- Housing for the plain bearings on which a tilting bed swings. There is one at each end of the bed's cross beam, so 20,000 a year.
- Two flanged plastic bushes press in, one from each end. They need a 25.4 mm bore; each reaches 14 mm in and has a flange 30 mm across and 2 mm thick.
- The whole bearing sits between two washers 43 mm apart and must turn freely there.
- The beam is 28.6 mm steel tube. Its coped end meets the housing's side, 14 degrees from square to the bore, and is welded on.
- Load: 810 N across the bore.
- The frame is powder coated after welding.

A plain length of drawn tube does this job, because its bore is already round and close to size. I saw it from 31.75 mm S235 tube with a 25.4 mm bore.

The 3.2 mm wall gives the weld something to bite on and helps the bore to keep its shape. It also gives each 30 mm flange a full seat. The beam's tube leans, so it meets the boss off centre: flush with its inboard end and about 8 mm short of the other. The boss is 37 mm long, which makes 41 mm with two 2 mm flanges, so 2 mm of end play remains between the washers. The bushes take 28 mm of the bore and leave a 9 mm gap in the middle.

The bore is masked during coating, since paint would spoil the press fit.

The part in CadQuery (millimetres):

```python
"""Pivot boss."""

import cadquery as cq

BOSS_D = 31.75
BOSS_BORE = 25.4
BOSS = 37

result = (
    cq.Workplane("XY")
    .circle(BOSS_D / 2)
    .circle(BOSS_BORE / 2)
    .extrude(BOSS / 2, both=True)
)
```
